- Carries one guide roller of a lifting carriage; four per truck, 4,000 a year.
- Datum: the outer face of a 19.05 mm thick bar on the carriage. The bar has a 12 mm reamed hole with 0.5 mm chamfers, and its inner side is open for a fastener.
- The roller turns on a bush of 12 mm bore and 20 mm length. It must stay clear of the bar.
- The web of the mast's track is 28.5 mm from the datum. A bought nylon button, 20 mm diameter and 4 mm thick with a 6 × 8 mm push-in stem, rides on that web with about 1 mm of play and keeps the roller on.
- Running load: 1.2 kN at the roller's middle.
- Worst load: 2.6 kN, 19 mm from the datum, when the winch is forced against the top stops.
- Grease, rain and grit.

The forced winch sizes this piece: 2,600 N × 19 mm / 168 mm³ = 294 MPa where the 12 mm shaft enters the bar. I choose the alloy steel 42CrMo4, which leaves a reserve. The shaft keeps its full diameter through the bar, so the smaller thread takes no bending.

It is turned from 17.46 mm hexagon bar. A 3 mm collar left from the hexagon seats on the bar, spaces the roller off it and takes a spanner. Beyond the collar, the journal leaves 0.4 mm end play for the 20 mm bush. Its end is 23.4 mm from the datum, so the button stops 1.1 mm short of the web. A 6 mm hole, 9 mm deep, takes the button's stem.

On the other side the 12 mm seat is 18 mm long, just short of the bar's thickness, so a heavy washer, 21 mm across and 4 mm thick, and an M8 nut clamp the bar and not the shoulder. A plain M8 washer would dish into the hole's 13 mm mouth. The journal is turned to 11.96 mm before zinc plating.

CAD program (CadQuery, mm):

```python
"""Roller axle. Its origin is where the collar bears on the roller bar."""

import math

import cadquery as cq

CHAMFER = 1
JOURNAL_D = 11.96  # f7 once plated, in bushes of bore 12
ROLLER_W = 20
ROLLER_END_PLAY = 0.4
AXLE_HEX = 17.462
AXLE_K = 3
AXLE_SEAT = 18
AXLE_SHANK = 35
AXLE_END = AXLE_K + ROLLER_W + ROLLER_END_PLAY
GLIDE_HOLE = 6
GLIDE_STEM = 8

shank = cq.Workplane("XY").circle(8 / 2).extrude(-AXLE_SHANK)  # M8 at its end
journal = (
    cq.Workplane("XY", origin=(0, 0, -AXLE_SEAT))
    .circle(JOURNAL_D / 2)
    .extrude(AXLE_SEAT + AXLE_END)
)
# collar, for a spanner
collar = cq.Workplane("XY").polygon(6, AXLE_HEX / math.cos(math.pi / 6)).extrude(AXLE_K)

axle = (
    shank.union(journal)
    .faces("<Z or >Z")
    .edges()
    .chamfer(CHAMFER)
    .union(collar)
    .faces(">Z")
    .workplane(origin=(0, 0, AXLE_END))
    .hole(GLIDE_HOLE, GLIDE_STEM + 1)
)

result = axle
```
